One end of a gantry's beam is not driven, and only rides on a rail. A post is wanted between the rail's two guide blocks and the beam's foot plate.

- Each block is 61 mm long and 34 wide, with four M4 threads, 6 deep, on 26 x 26. Their centres lie 35.5 either side of the post's middle, along the rail.
- The plate's underside is 57 mm above the blocks.
- The plate has holes for four M6 screws from above. Along the rail and across it, from the post's middle, they are at (35.5, 0), (-2.5, 0), (-61, 10) and (-61, -10).
- The post carries about 400 N down. Braking twists it about the vertical by up to 221 N m.
- It must not slip, as that would put the beam out of square.

One per robot, 200 a year.

The twist decides this part, and friction has to hold it. I mill a solid block of 6061-T6, 140 x 40 x 57 mm, so that both joints have broad, flat faces.

Below, eight M4 screws go into the guide blocks. They sit in deep 8 mm counterbores on a floor 15.5 mm thick, so ordinary 20 mm screws reach 4.5 mm into the 6 mm threads. As 12.9 screws at 4.2 N m they clamp with about 5,250 N each. Their distances from the middle add up to 305 mm: 5,250 x 0.15 x 0.305 = 240 N m.

Above, four M6 threads, 13.5 mm deep, take the plate. At 13 N m the screws clamp with 10,800 N each, and hold 10,800 x 0.15 x 0.158 = 255 N m.

Both are above 221, but not by much. The faces must be dry, and the joint should be tested. The counterbores leave 3 mm of wall at the sides.

The part in build123d (millimetres):

```python
"""Foot post."""

from build123d import *

PITCH = {3: 0.5, 4: 0.7, 5: 0.8, 6: 1.0, 16: 1.5, 20: 1.5}  # the last two are fine threads
TAP_DRILL = {3: 2.5, 4: 3.3, 5: 4.2, 6: 5.0, 16: 14.5, 20: 18.5}
CLEAR = {3: 3.4, 4: 4.5, 5: 5.5, 6: 6.6}
COUNTERBORE = {4: (8, 4.4), 5: (9.5, 5.4), 6: (11, 6.5)}  # diameter, depth
RUN_OUT = 3  # pitches of drilled hole beyond a blind thread
HEIGHT = 70
BLOCK_HOLES = 26
HIGH_BLOCK_H = 28
LEDGE_Z = 85
THICK = 15
PASSIVE_X = -68
BED_Z = 594
SADDLE_Z = BED_Z + LEDGE_Z
BEAM_MID_Y = HEIGHT + THICK / 2
PLATE_THREAD = 13.5
FOOT_L = 140
FOOT_Y = 75
POST_W = 40
FOOT_BLOCKS = 35.5
FOOT_PAIR_X, FOOT_PAIR_Y = 10, 136  # the two screws near the post's -x end stand side by side
POST_H = SADDLE_Z - BED_Z - HIGH_BLOCK_H
POST_FLOOR = 15.5
BOTH = (-1, 1)


def four(x, y):
    return [(i * x, j * y) for i in BOTH for j in BOTH]


def top(z):
    return Plane.XY.offset(z)


BLOCK_TAPS = four(BLOCK_HOLES / 2, BLOCK_HOLES / 2)


def drilled(plane, points, d, depth):
    with Locations(plane), Locations(*points):
        Cylinder(d / 2, depth, align=(Align.CENTER, Align.CENTER, Align.MAX), mode=Mode.SUBTRACT)


def tapped(plane, points, size, depth):
    drilled(plane, points, size, depth)
    drilled(plane, points, TAP_DRILL[size], depth + RUN_OUT * PITCH[size])


def counterbored(plane, points, size, depth, sunk=None):
    drilled(plane, points, CLEAR[size], depth)
    drilled(plane, points, COUNTERBORE[size][0], sunk or COUNTERBORE[size][1])


def outline(plane, corners):
    """A sketch through corners (x, y) or (x, y, radius)."""
    with BuildSketch(plane) as sketch:
        turns = sum(a[0] * b[1] - b[0] * a[1] for a, b in zip(corners, [*corners[1:], corners[0]]))
        Polygon(*[c[:2] for c in (corners if turns > 0 else corners[::-1])], align=None)
        for x, y, radius in (c for c in corners if len(c) > 2):
            fillet(sketch.vertices().sort_by_distance((x, y, 0))[0], radius)
    return sketch.sketch


def rectangle(x0, y0, x1, y1):
    return [(x0, y0), (x1, y0), (x1, y1), (x0, y1)]


def rounded(x0, y0, x1, y1, radius):
    return [(x, y, radius) for x, y in rectangle(x0, y0, x1, y1)]


FOOT_SCREWS = [(PASSIVE_X, FOOT_Y - FOOT_BLOCKS), (PASSIVE_X, BEAM_MID_Y), *[(PASSIVE_X + s * FOOT_PAIR_X, FOOT_PAIR_Y) for s in BOTH]]


def post_screws(spread):
    return [(s * spread + x, y) for s in BOTH for x, y in BLOCK_TAPS]


POST_OUTLINE = rounded(-FOOT_L / 2, -POST_W / 2, FOOT_L / 2, POST_W / 2, 1)
POST_TAPS = [(FOOT_Y - y, x - PASSIVE_X) for x, y in FOOT_SCREWS]
corners = POST_OUTLINE
height = POST_H
spread = FOOT_BLOCKS
plate_taps = POST_TAPS

with BuildPart() as piece:
    extrude(outline(Plane.XY, corners), height)
    counterbored(top(height), post_screws(spread), 4, height, height - POST_FLOOR)
    tapped(top(height), plate_taps, 6, PLATE_THREAD)

result = piece.part
```
